Each jaw of a bag gripper is a comb: seven steel fingers held by two horizontal bars, which two swinging levers carry. Design the bar.

Measured from its middle, along its length:

- seven fingers, 12 mm thick, at a pitch of 123.825 mm, each with an M6 thread in the edge that lies on the bar's inner face;
- two levers at ±265 mm, each with an M8 thread, on the outer face;
- the jaw's other bar runs parallel, 82 mm away.

The jaw carries half of a 100 kg bag, and half of the 430 N that presses the bag down. With this load at the finger tips, the two bars take 1.64 kN each, one pushed and one pulled, square to the face the fingers lie on. The fingers share it evenly. The jaw swings at 180°/s at the end of a long arm, so mass counts. A bent finger must be replaceable on site. 480 bars a year.

Sawn flat bar does this job: 15 × 25 mm in 6061-T6, 770 mm long, which leaves 13.5 mm beyond the outer fingers' centres.

The levers hold it at ±265 mm and the fingers reach ±371 mm, so the overhanging ends relieve the middle. Bending there is 820 N × 265 mm − 234 N × 743 mm = 43 N·m. Across the 15 mm thickness, with a 6.6 mm hole taken from the width, that gives about 63 MPa.

All holes are plain clearance holes through the 15 mm: seven for M6 and two for M8. The threads stay in the steel fingers and levers, where repeated changes won't wear them out. Finger screws go in from the outside, so one finger comes off without disturbing the rest. The bar is symmetrical and fits all four places.

CAD program (FreeCAD, mm):

```python
"""Finger bar, standing on one end at z = 0; the middle that the brief measures from is at z = 385."""

import FreeCAD as App
import Part
from FreeCAD import Vector

RIGHT = Vector(1, 0, 0)
LEFT = Vector(-1, 0, 0)


def pair(half, middle=0.0):
    return middle - half, middle + half


def row(count, pitch):
    return [(k - (count - 1) / 2) * pitch for k in range(count)]


CLEAR = {4: 4.5, 5: 5.5, 6: 6.6, 8: 9, 10: 11, 12: 13.5, 16: 17.5}
LEVER_Y = 255
LEVER_T = 20
BAR = (15, 25, 770)
BED_CHAIN_PITCH = 9.525
ROLLER_PITCH = 13 * BED_CHAIN_PITCH
FINGERS = row(7, ROLLER_PITCH)
# size, points, along, depth
BAR_HOLES = [(6, [Vector(BAR[0] / 2, 0, BAR[2] / 2 + z) for z in FINGERS], LEFT, BAR[0]),
             (8, [Vector(-BAR[0] / 2, 0, z) for z in pair(LEVER_Y + LEVER_T / 2, BAR[2] / 2)], RIGHT, BAR[0])]


def drill(shape, holes):
    tools = [Part.makeCylinder(CLEAR[size] / 2, depth, p, along)
             for size, points, along, depth in holes for p in points]
    return shape.cut(tools)


bar = Part.makeBox(*BAR, Vector(-BAR[0] / 2, -BAR[1] / 2, 0))

result = drill(bar, BAR_HOLES)
Part.show(result)
```
